- Front plate of a 100 W servo motor: bolts the motor to the machine and centres it. 60,000 a year.
- Datum: mounting face and shaft axis; distances run rearward.
- Machine: 40 mm square, pilot 30 h7 standing 3 forward, two 4.3 holes for M4 on a 46 circle, on a diagonal. Nothing else may stand proud of the mounting face.
- Motor frame: front face at 6. Its bearing bore, 20.02, is open there, and the pilot must run true with it. Three M3 threads, 5.1 deep, lie at 14.5 radius, 120 degrees apart.
- A wave washer, 19.6 x 16.8, pushes forward with 25 N and needs a stop at 8.
- The shaft, 8.9 across, turns through the middle at up to 6,000 rpm.
- Loads: 68 N radial at 12.5 in front of the face, 58 N axial, 0.95 N m.
- The joint to the frame must keep water out.

The pilot has to run true with the bearing bore, so I put a 20.01 spigot, 2 long, on the back and let it enter that bore. The pilot is turned first and the spigot from it. The spigot's end is also the washer's stop.

At 60,000 a year the plate is die-cast in A380, then turned and drilled. Pilot and plate together are 9 thick, so three cored pockets, 3.5 deep, thin that mass between the screws.

The M3 heads sink in 6 mm counterbores to 4.3, which leaves 1.7 of metal under them, but 0.9 at their inner edge, where the O-ring groove runs behind, and keeps their tops 1.3 below the mounting face. The counterbores notch the pilot's edge in three places; the rest still centres. A rearward thrust of 58 N and the washer's 25 N together put 28 N on each screw, and the radial load's moment, 68 x 18.5 = 1,260 N mm, adds up to 58 N on one of them.

An O-ring groove, 0.8 deep for 1 mm cord, runs inside the screw circle, so the screw holes need no seals. The neck is 9.6, which clears the shaft by 0.35 all round. In front of it is an open 17 mm recess.

The model, in build123d:

```python
"""Flange."""

import math
from build123d import *

M2, M25, M3 = 2, 2.5, 3
CLEAR = {M2: 2.4, M25: 2.9, M3: 3.4}
LEAD_IN = 0.3
CORE_DRAFT, CAST_R = 3, 0.8
FLANGE, FLANGE_T, FLANGE_R, FLANGE_DRAFT = 40, 6, 3, 1
PILOT_D, PILOT_H = 30, 3
RELIEF_D, RELIEF_DEEP = 36.4, 0.4
RELIEF_FOOT = 0.25  # a step below the mounting face keeps the cutter off the finished pilot
RECESS_D, RECESS_AT, RECESS_CHAMFER = 17, 2, 0.8
NECK_D = 9.6
MOUNT_PCD, MOUNT_D, MOUNT_ANGLE = 46, 4.3, 45
FLANGE_SCREW_R, FLANGE_SCREWS, NOTCH_D = 14.5, 3, 6
FLANGE_SCREW_AT = 4.3
SPIGOT_H, SPIGOT_PLAY = 2, 0.01  # H7/k6 in the front bearing's own bore; with the bearing's play the pilot runs within 0.05
FLANGE_ORING, FACE_GROOVE_W = 22, 1.5  # between the spigot and the flange screws
POCKET_R, POCKET_W, POCKET_ARC = 14.1, 2.4, 60  # cored between the flange screws
FLANGE_POCKET_DEEP = 3.5
FRONT_BEARING = (9, 20, 6)  # 699
FLOAT_PLAY = 0.02  # the front outer ring slides in its seat
FRONT_SEAT_D = FRONT_BEARING[1] + FLOAT_PLAY
WAVE_AT = FLANGE_T + SPIGOT_H
CORD = 1
ORING_GROOVE_DEEP = 0.8


def polar(r, angle):
    return r * math.cos(math.radians(angle)), r * math.sin(math.radians(angle))


def slope(angle):
    return math.tan(math.radians(angle))


def pinwheel(point, count=4):
    """A point and its like, turned evenly about the axis."""
    r, angle = math.hypot(*point), math.degrees(math.atan2(point[1], point[0]))
    return [polar(r, angle + 360 * k / count) for k in range(count)]


def level(z):
    return Plane.XY.offset(z)


def half_section(points):
    """A section of (radius, z) to revolve about z."""
    with BuildSketch(Plane.XZ) as section:
        with BuildLine():
            Polyline(points, close=True)
        make_face()
    return section.sketch


def discs(plane, d, points=((0, 0),)):
    with BuildSketch(plane) as sketch:
        with Locations(*points):
            Circle(d / 2)
    return sketch.sketch


def oblong(plane, size, r, grow=0.0, at=(0, 0), angle=0):
    """A rounded rectangle, larger all round by grow."""
    with BuildSketch(plane) as sketch:
        with Locations(at):
            RectangleRounded(size[0] + 2 * grow, size[1] + 2 * grow, r, rotation=angle)
    return sketch.sketch


def cored_pockets(z, deep, stock=0.0):
    """Three pockets between the flange screws, from the face at z toward the front."""
    with BuildPart() as pockets:
        with BuildSketch(level(z + stock)):
            for k in range(FLANGE_SCREWS):
                with BuildLine(mode=Mode.PRIVATE) as path:
                    CenterArc((0, 0), POCKET_R, 90 + (k + 0.5) * 360 / FLANGE_SCREWS - POCKET_ARC / 2, POCKET_ARC)
                SlotArc(path.edges()[0], POCKET_W + 2 * stock * slope(CORE_DRAFT))
        extrude(amount=-deep - stock, taper=CORE_DRAFT)
        fillet(pockets.edges().group_by(Axis.Z)[0], CAST_R)
    return pockets.part


MOUNT_HOLES = pinwheel(polar(MOUNT_PCD / 2, MOUNT_ANGLE), 2)
FLANGE_HOLES = pinwheel((0, FLANGE_SCREW_R), FLANGE_SCREWS)


def flange_plate(front, rear):
    with BuildPart() as plate:
        extrude(oblong(level(rear), (FLANGE, FLANGE), FLANGE_R), front - rear, taper=FLANGE_DRAFT)
    return plate.part


spigot = (FRONT_SEAT_D - SPIGOT_PLAY) / 2
with BuildPart() as flange:
    add(flange_plate(0, FLANGE_T))
    extrude(discs(level(0), RELIEF_D), RELIEF_DEEP, mode=Mode.SUBTRACT)
    revolve(half_section([(0, -PILOT_H), (PILOT_D / 2 - LEAD_IN, -PILOT_H), (PILOT_D / 2, LEAD_IN - PILOT_H), (PILOT_D / 2, 0),
                          (PILOT_D / 2 + RELIEF_FOOT, 0), (PILOT_D / 2 + RELIEF_FOOT, RELIEF_DEEP), (0, RELIEF_DEEP)]), Axis.Z)
    revolve(half_section([(0, FLANGE_T), (spigot, FLANGE_T), (spigot, WAVE_AT - LEAD_IN), (spigot - LEAD_IN, WAVE_AT), (0, WAVE_AT)]), Axis.Z)
    revolve(half_section([(0, -PILOT_H), (RECESS_D / 2 + RECESS_CHAMFER, -PILOT_H), (RECESS_D / 2, RECESS_CHAMFER - PILOT_H), (RECESS_D / 2, RECESS_AT),
                          (NECK_D / 2, RECESS_AT), (NECK_D / 2, WAVE_AT), (0, WAVE_AT)]), Axis.Z, mode=Mode.SUBTRACT)
    add(cored_pockets(FLANGE_T, FLANGE_POCKET_DEEP), mode=Mode.SUBTRACT)
    with BuildSketch(level(FLANGE_T)):  # O-ring groove
        Circle((FLANGE_ORING + CORD + FACE_GROOVE_W) / 2)
        Circle((FLANGE_ORING + CORD - FACE_GROOVE_W) / 2, mode=Mode.SUBTRACT)
    extrude(amount=-ORING_GROOVE_DEEP, mode=Mode.SUBTRACT)
    extrude(discs(level(0), MOUNT_D, MOUNT_HOLES), FLANGE_T, mode=Mode.SUBTRACT)
    extrude(discs(level(FLANGE_SCREW_AT), NOTCH_D, FLANGE_HOLES), -FLANGE_SCREW_AT - PILOT_H, mode=Mode.SUBTRACT)
    extrude(discs(level(0), CLEAR[M3], FLANGE_HOLES), FLANGE_T, mode=Mode.SUBTRACT)

result = flange.part
```
